The fitter has to nudge a feeler until it is flush with the saw blade, up to 1 mm either way and to about 0.1 mm, then clamp it with two screws that carry all the load. This small part does the nudging.

The feeler sits on a shelf. Take the joint between them as datum. On the feeler's side is a 6 mm hole, 9 deep. On the shelf's side is a pocket 10 wide, 12 long and 8 deep, lying crosswise to the movement and centred 0.5 to one side of the hole. An 8 mm hole leads on from the pocket, so a hand tool can reach the part while the feeler is in place. It mustn't fall out when the clamps are loose. Wood dust gets in. Two per unit, 600 a year.

An eccentric does this with one small piece. The shank, 5.96 in diameter and 8 long, turns in the feeler. The head, 9.96 in diameter, sits 1 mm off the shank's axis in the cross pocket. The pocket lets it slide sideways but not along the movement, so half a turn shifts the feeler from −1 to +1 mm. Near the middle, 0.1 mm takes about 6 degrees, which a hand can manage.

Each fit has 0.04 mm of play: free to turn, yet close enough to set by. The head is 7.8 long in the 8 mm pocket, so the feeler still seats on the shelf. It is wider than the 8 mm access hole, so it stays shut in.

A slot 1.5 wide and 2 deep takes a screwdriver. The shank is turned from free-cutting bar, the eccentric head and slot are milled, and the pin is blackened.

The model, in build123d:

```python
"""Setting pin. Its shank turns in the feeler, its eccentric head in a cross slot of the shelf; z = 0 on the feeler's seat."""

from build123d import *

DOWEL = 6
SETTING_THROW = 1
SETTING_HEAD = 10
SETTING_DEPTH = 8
SETTING_PLAY = 0.04
SETTING_SLOT = (1.5, 2)
ON_END = (Align.CENTER, Align.CENTER, Align.MIN)


def outline(corners, plane=Plane.XY):
    """A face through corners (a, b) or (a, b, radius)."""
    with BuildSketch() as flat:
        with BuildLine():
            Polyline([c[:2] for c in corners], close=True)
        make_face()
        for a, b, radius in (c for c in corners if len(c) > 2):
            fillet(flat.vertices().sort_by_distance((a, b, 0))[0], radius)
    return plane * flat.sketch.face()


def turned(profile):
    """A solid of revolution about z through (diameter, z)."""
    with BuildPart() as piece:
        revolve(outline([(d / 2, z) for d, z in profile], Plane.XZ), Axis.Z)
    return piece.part


SETTING_SHANK, SETTING_LOW = DOWEL - SETTING_PLAY, 0.2 - SETTING_DEPTH

with BuildPart() as pin:
    add(turned([(0, 0), (SETTING_SHANK, 0), (SETTING_SHANK, SETTING_DEPTH - 0.5), (SETTING_SHANK - 1, SETTING_DEPTH), (0, SETTING_DEPTH)]))
    with Locations((SETTING_THROW, 0, SETTING_LOW)):
        add(turned([(0, 0), (SETTING_HEAD - SETTING_PLAY - 1, 0), (SETTING_HEAD - SETTING_PLAY, 0.5), (SETTING_HEAD - SETTING_PLAY, -SETTING_LOW), (0, -SETTING_LOW)]))
        Box(SETTING_HEAD, *SETTING_SLOT, align=ON_END, mode=Mode.SUBTRACT)

result = pin.part
```
